- This piece lies under a 3 mm sheet deck and backs two things that stand on top of it.
- Datum: the deck's outer left edge (x) and the rear edge of the bar along the deck's front (y). A similar bar along the back begins at y 358. The deck's left rim is 3 mm thick and hangs 15 mm below the sheet.
- A rubber buffer, 50 mm across, stands at x 71, y 226, on an M10 stud that reaches 28 mm down from the deck's top.
- A column's M8 screw comes down at x 25, y 294, and reaches 11 mm below the sheet.
- Load: a falling weight of 19 J squeezes the buffer 9 mm, so about 4,200 N at the peak.
- Indoors, sometimes damp; 200 a year.

The buffer's blow decides this bar. If it spans the 358 mm between its neighbours by itself, 4,200 N at 226 mm bends it with 350 Nm. Flat bar of 100 x 15 mm, less the 10 mm hole, has 3,375 mm³ and sees 104 MPa. A bar 40 mm wide would see about 310 MPa, past the yield of S235, and couldn't hold both screws, which stand 46 mm apart across it.

At 100 mm wide it also lies under the buffer's whole 50 mm face. The thickness of 15 mm keeps it level with the rim and gives M10 one and a half diameters of thread.

It is mild steel, sawn to length, drilled and tapped right through in a jig, welded to the deck and coated with it.

CAD program (FreeCAD, mm):

```python
"""Wide bar.

The origin is the bar's own lower front left corner, 6 mm in from the deck's outer left edge.
The places named below count from the deck's outer front left corner, so their y is 96 mm more than in the brief.
"""

import FreeCAD as App
import Part
from FreeCAD import Vector

DECK_W = 550
BAR_T, BAR_W, BAR_GAP = 15, 90, 6  # flat bars welded under the pan
WIDE_BAR_W = 100
COLUMN_X = 36
COLUMN_Y = 370
FOOT_EAR = 22
FOOT_SCREWS_Y = (390, 505)
DANCER_X = 71
BLOCK_H = 28
CARRIAGE_T = 40
CARRIAGE_Y = COLUMN_Y - BLOCK_H
BUFFER_AT = (DANCER_X, CARRIAGE_Y - CARRIAGE_T / 2)
FOOT_TAP = (COLUMN_X - FOOT_EAR / 2, FOOT_SCREWS_Y[0])

# corner, length and width
x0, y0, length, width = BAR_GAP, BAR_GAP + BAR_W, WIDE_BAR_W, DECK_W - 2 * (BAR_GAP + BAR_W)

result = Part.makeBox(length, width, BAR_T)
for (x, y), diameter in ((FOOT_TAP, 8), (BUFFER_AT, 10)):
    hole = Part.makeCylinder(diameter / 2, BAR_T + 2, Vector(x - x0, y - y0, -1))
    result = result.cut(hole)

Part.show(result)
```
